80 a year of a footrest leg are wanted for an off-road chair. The leg hangs from a flat oval steel tube, 72 x 30 x 2 mm, whose long side lies fore and aft. The datum is the middle of that tube's cut end. From there the tube's axis points down and forward, 22 degrees off vertical. The foot plate lies square to this axis, with its underside 414 mm down it, and needs support to about 260 mm ahead of the axis. Struts welded to the leg's flats, 124 to 168 mm below the datum, stand on the chassis 74 mm behind it. A rider may stand with 1,600 N on the front of one side. To clear stumps, nothing may hang more than 435 mm vertically below the datum. Mud and stones strike it. A welded disc shuts the toe's front end, with a 6 mm drain near its lower edge.

One bent tube is both leg and toe support, with no joint at the heel where stones hit. I keep the neighbour's section in S235, so the top is a plain butt weld.

The worst load is 1,600 N at the foot plate's front edge, 268 mm ahead of the leg's axis. The rider's weight acts vertically, so its lever on the leg just below the struts is 335 mm. With 5,155 mm³ of section modulus on edge that is 104 MPa below the struts. Their reaction about doubles it above them, to some 210 MPa. That is close to the 235 MPa at which S235 yields, and is to be tested.

The bend is 90 degrees, because the foot plate is square to the leg. The tube bends the hard way, over its 72 mm side, so the centreline radius is 140 mm and a mandrel keeps the walls from folding. That leaves 122 mm of straight toe under the plate.

The axis runs 450 mm down to the bend's corner, which puts the toe's upper edge at the plate's 414 mm. The wide heel also helps clearance: its lowest point hangs 411 mm below the datum. But the drain in the toe's disc lies over 60 mm higher than that point; with it alone, water would stand in the heel and rust the 2 mm wall from inside. So an 8 mm hole, drilled after bending, goes through the outer wall of the bend at that point, 74 mm ahead of the leg's axis. The 1,600 N have a lever of 158 mm there, which makes 49 MPa. The hole's edge sees about three times that, some 150 MPa, which S235 bears.

The part in build123d (millimetres):

```python
"""Leg. The origin is the bend's corner, 450 mm down the axis from the datum; z runs up the leg, and the toe points to -x."""

from functools import cache
from build123d import *

TUBE_H, TUBE_WALL = 72, 2
TUBE_W = 30
LEG_L = 450
HEEL_R = 140
TOE_L = 262
LEG_TILT = 22
HEEL_DRAIN_D = 8


def level(z):
    return Plane.XY.offset(z)


def tube_section(plane):
    """Flat oval, its long axis along the plane's x."""
    with BuildSketch(plane) as section:
        SlotOverall(TUBE_H, TUBE_W)
        SlotOverall(TUBE_H - 2 * TUBE_WALL, TUBE_W - 2 * TUBE_WALL, mode=Mode.SUBTRACT)
    return section.sketch


@cache
def make_leg():
    with BuildPart() as leg:
        with BuildLine(Plane.XZ) as path:
            FilletPolyline((0, LEG_L), (0, 0), (-TOE_L, 0), radius=HEEL_R)
        sweep(tube_section(level(LEG_L)), path.wire())
        # Drain, at the heel's lowest point when the leg hangs at its tilt
        with Locations(Pos(-HEEL_R, 0, HEEL_R) * Rot(0, -LEG_TILT, 0) * Pos(0, 0, -HEEL_R - TUBE_H / 2)):
            Cylinder(HEEL_DRAIN_D / 2, 4 * TUBE_WALL, mode=Mode.SUBTRACT)
    return leg.part


result = make_leg()
```
